Beside each bow wheel of an underwater tank robot, a level rail steadies the wheel's fork from a hanger on the hull. The hanger is 20 mm wide and clamps on 25 mm with a bore of 25.2 mm. From its middle, the fork's 10 mm cheek lies 107.5 to 117.5 mm forward, with a 25.5 mm hole in line; nothing may stick out beyond it, since the wheel turns there. Allow 500 N crosswise at the cheek in a hard landing. Aft of the hanger the rail must ride over obstacles instead of catching them, and it must carry no liquid out of the tank: bonded plugs, 19.85 mm across and 8 mm long, close it. Twelve a year.

Clamp and plugs together ask for 25 mm tube with a 2.5 mm wall. Under 500 N at the cheek, 102.5 mm from the hanger's face, the stress is 500 x 102.5/906 = 57 MPa, easy for 6061-T6.

The straight run is 128 mm. It ends 0.5 mm inside the cheek's inner face and passes 1 mm beyond the hanger, so the clamp grips only round, unbent tube. Behind that the rail turns up by 60°, which puts a smooth curve in front of an obstacle when the robot moves astern. The bend's middle line has a 58 mm radius, 2.3 times the diameter. That is tight for hardened tube, so it is bent in temper T4, solution-treated and aged only at room temperature, and aged to T6 in an oven afterwards. Annealed tube won't do: ageing alone doesn't harden it. A straight tail of 10 mm gives the 8 mm plug a round seat. Black anodising protects the surface.

CAD program (build123d, mm):

```python
"""Bow rail. Origin in the middle of its front end, 117 mm forward of the hanger's middle; +x points forward, +z up."""

from build123d import *

RAIL_D = 25
RAIL_WALL = 2.5
BOW_RAIL, RAIL_BEND_R, RAIL_BEND, RAIL_TAIL = 128, 58, 60, 10

with BuildPart() as rail:
    with BuildLine(Plane.XZ):
        run = Line((0, 0), (-BOW_RAIL, 0))
        turn = JernArc((-BOW_RAIL, 0), (-1, 0), RAIL_BEND_R, -RAIL_BEND)
        Line(turn @ 1, turn @ 1 + (turn % 1) * RAIL_TAIL)
    with BuildSketch(Plane.YZ):
        Circle(RAIL_D / 2)
        Circle(RAIL_D / 2 - RAIL_WALL, mode=Mode.SUBTRACT)
    sweep()

result = rail.part
```
